Each sputtering cathode is a water-filled cup with magnets inside. We need its cover, three to a system, 60 a year. It is live at RF.

Datum: the chamber's axis; x runs out along the cathode's middle. The target's outline lies 35 mm outside a triangle with corners at (112, 0), (250, 75) and (250, −75). The cup's rim reaches 32 mm beyond the target's edge. Its O-ring lies in a groove 8.7 to 13.3 mm beyond that edge and seals against your underside.

Six screws clamp the rim with 4 kN each, 23 mm beyond the target's edge: three at the corners, three at mid-side. They stand in 9.8 mm insulating sleeves. Two magnet poles, 3.4 kg together, are glued to the underside, and their field must close through your part. Water fittings with G1/4 threads 7 mm long go at x 205 and 255. The RF strap's M4 screw is at x 95, on top.

The field has to return between the poles above the magnets, so the lid is also their yoke. That rules out 304, which is not magnetic. Mild steel would rust in the water. Ferritic 430 stainless is magnetic and resists it.

The lid is a flat 12 mm plate, cut by laser to the rim's outline, 32 mm beyond the target's edge. The underside stays plain, as seat for the O-ring and for both poles. Plate this thick comes hot-rolled, too rough for an O-ring, so the underside is ground to Ra 1.6; the 0.3 mm or so that this takes off does no harm.

The six 10 mm holes pass the screws' sleeves. The two G1/4 ports are tapped right through, and the 12 mm of metal takes the fittings' full 7 mm. The strap's M4 hole lies above the water, so it is blind, 9.2 mm deep. The holes are drilled after the laser has cut the outline, and the lid is passivated.

The part in CadQuery (millimetres):

```python
"""Cathode lid."""

import cadquery as cq

G4 = (13.16, 1.337)
DELTA = [(112, 0), (250, -75), (250, 75)]
DELTA_R = 35
CATHODE_LID_T = 12
WATER_PORTS = [(205, 0), (255, 0)]
STRAP_SCREW = (95, 0)
CATHODE_RIM = 32
UP = (0, 0, 1)


def round_delta(grow):
    """Six places round the target: at its corners, then along its sides."""
    points = [cq.Vector(*p) for p in DELTA]
    sides = list(zip(points, points[1:] + points[:1]))
    outs = [(b - a).normalized().cross(cq.Vector(*UP)) for a, b in sides]
    spots = [p + (outs[k] + outs[k - 1]).normalized() * (DELTA_R + grow) for k, p in enumerate(points)]
    spots += [(a + b) * 0.5 + out * (DELTA_R + grow) for (a, b), out in zip(sides, outs)]
    return [(p.x, p.y) for p in spots]


CATHODE_SCREWS = round_delta(23)

lid = (
    cq.Workplane("XY")
    .polyline(DELTA)
    .close()
    .offset2D(DELTA_R + CATHODE_RIM)
    .extrude(CATHODE_LID_T)
    .faces(">Z")
    .workplane(origin=(0, 0, 0))
    .pushPoints(CATHODE_SCREWS)
    .hole(10)
    .pushPoints(WATER_PORTS)
    .hole(G4[0])
    .pushPoints([STRAP_SCREW])
    .hole(4, 9.2)
)

result = lid
```
